A servo motor with a 90 mm square frame drives a large gear through a pinion, and needs an adapter to a casing wall that lies 13 to 28 mm in front of the motor's face, with a 0.5 mm gasket on either side of the adapter's plate. The motor has an 80 mm pilot, 7 mm long, and four M6 screws on a 100 mm circle at 45°; the wall has a slot 38 mm wide, 0.6 mm longer than wide, and M5 threads at (±20, ±51) from the motor's axis. The adapter must slide 0.3 mm each way in that slot to set the gears' backlash, and it also supports the pinion in a 6903 bearing (17 × 30 × 7), which sits 21 to 28 mm from the motor's face at a place that the motor's shaft decides, while the teeth push with up to 700 N about 63 mm out. Yearly need: 1,500.

The adapter is a plate of 92 by 114 mm, 12 thick, with a boss. The boss is 37.92 mm across in the 38 mm slot, so it slides along the line of centres and has only 0.08 of play across it. The M5 screws pass through 6.2 mm holes, which allow the movement. At 51 mm from the axis their heads clear the motor's frame, so the mesh can be set with the motor in place.

The pinion's bearing sits in the boss's end, with nearly 4 mm of wall round it. Its seat is 8 mm deep for a 7 mm ring. The motor's shaft places the bearing, and a seat that it could bottom in would load it sideways. The outer ring is therefore bonded where it comes to lie.

I mill it from 6061 plate in two set-ups. Pilot, boss and bearing seat must share one axis, and a casting would need all the same cuts.

CAD program (build123d, mm):

```python
"""J4 adapter. Drawn from the motor's face, with the pinion toward -z."""

import math
from collections import namedtuple
from build123d import *

LEAD = 0.5  # lead-in chamfer
PLAY = 0.04  # on each side of the boss, so twice this off its diameter
GASKET_T = 0.5
CENTRE = ((0, 0),)


def polar(r, angle, about=(0, 0)):
    return about[0] + r * math.cos(math.radians(angle)), about[1] + r * math.sin(math.radians(angle))


def circle_of(d, count, start=0, about=(0, 0)):
    return [polar(d / 2, start + 360 * k / count, about) for k in range(count)]


def grid(us, vs):
    return [(u, v) for u in us for v in vs]


def both(v, about=0):
    return about - v, about + v


Motor = namedtuple("Motor", "frame pilot pcd bolt flange length flute shaft key dome")
MOTOR_90 = Motor(frame=90, pilot=80, pcd=100, bolt=6, flange=6, length=118, flute=112, shaft=10, key=3, dome=68)
ADAPTER_T = 12
MOTOR_SPIGOT = 7
J4_ADAPTER_W, J4_ADAPTER_H, J4_BOSS_D, J4_BOSS_END = 92, 114, 38, 28
J4_ADAPTER_SCREWS, J4_ADAPTER_HOLE = grid(both(20), both(51)), 6.2
J4_PINION_WAY = 27
J4_PINION_BEARING = 30
PINION_BEARING_AT = 21
PINION_BEARING_ROOM = 1  # behind its outer ring, which is bonded where the motor's shaft places it
ADD = Mode.ADD
CUT = Mode.SUBTRACT
WAY = {"x": Vector(1, 0, 0), "y": Vector(0, 1, 0), "z": Vector(0, 0, 1)}


def across(axis, at):
    return {"x": Plane.YZ.offset(at), "y": Plane.XZ.offset(-at), "z": Plane.XY.offset(at)}[axis]


def outline(*corners):
    """A sketch through corners (u, v), or (u, v, radius) where they are rounded."""
    with BuildSketch(mode=Mode.PRIVATE) as sketch:
        points = [c[:2] for c in corners]
        area = sum(a[0] * b[1] - a[1] * b[0] for a, b in zip(points, points[1:] + points[:1]))
        Polygon(*(points if area > 0 else points[::-1]), align=None)
        for u, v, radius in (c for c in corners if len(c) == 3 and c[2]):
            fillet(sketch.vertices().sort_by_distance((u, v, 0))[0], radius)
    return sketch.sketch


def oblong(us, vs, radius=0):
    return outline((us[0], vs[0], radius), (us[1], vs[0], radius), (us[1], vs[1], radius), (us[0], vs[1], radius))


def pad(axis, sketch, start, end, mode=ADD, draft=0, edge=0):
    """Extrudes a sketch along an axis, narrowing by the draft, with the far edge rounded."""
    way = WAY[axis] * math.copysign(1, end - start)
    solid = extrude(across(axis, start) * sketch, abs(end - start), dir=way, taper=draft, mode=Mode.PRIVATE)
    if edge:
        solid = solid.fillet(edge, solid.faces().sort_by(Axis((0, 0, 0), way))[-1].edges())
    add(solid, mode=mode)


def turned(axis, profile, at=CENTRE, mode=ADD):
    """Revolves a profile of (diameter, place on the axis[, radius]) about an axis through each point."""
    sign = -1 if axis == "y" else 1
    solid = revolve(Plane.XZ * outline(*[(p[0] / 2, sign * p[1], *p[2:]) for p in profile]), Axis.Z, mode=Mode.PRIVATE)
    add([across(axis, 0) * Pos(*point) * solid for point in at], mode=mode)


def hole(axis, d, mouth, floor, at=CENTRE, lead=0):
    rim = [(d + 2 * lead, mouth), (d, mouth + math.copysign(lead, floor - mouth))] if lead else [(d, mouth)]
    turned(axis, [(0, mouth), *rim, (d, floor), (0, floor)], at, CUT)


def j4_adapter_face():
    return oblong(both(J4_ADAPTER_W / 2), both(J4_ADAPTER_H / 2), 8)


with BuildPart() as adapter:
    top, under = -GASKET_T, -GASKET_T - ADAPTER_T
    pad("z", j4_adapter_face(), top, under)
    d = J4_BOSS_D - 2 * PLAY
    turned("z", [(0, under), (d, under), (d, LEAD - J4_BOSS_END), (d - 2 * LEAD, -J4_BOSS_END), (0, -J4_BOSS_END)])
    hole("z", MOTOR_90.pilot, top, -MOTOR_SPIGOT - 0.5, lead=LEAD)
    hole("z", J4_PINION_WAY, top, -J4_BOSS_END)
    hole("z", J4_PINION_BEARING, -J4_BOSS_END, PINION_BEARING_ROOM - PINION_BEARING_AT, lead=LEAD)  # seat of a 6903
    hole("z", 6, top, under, circle_of(MOTOR_90.pcd, 4, 45))
    hole("z", J4_ADAPTER_HOLE, top, under, J4_ADAPTER_SCREWS)

result = adapter.part
```
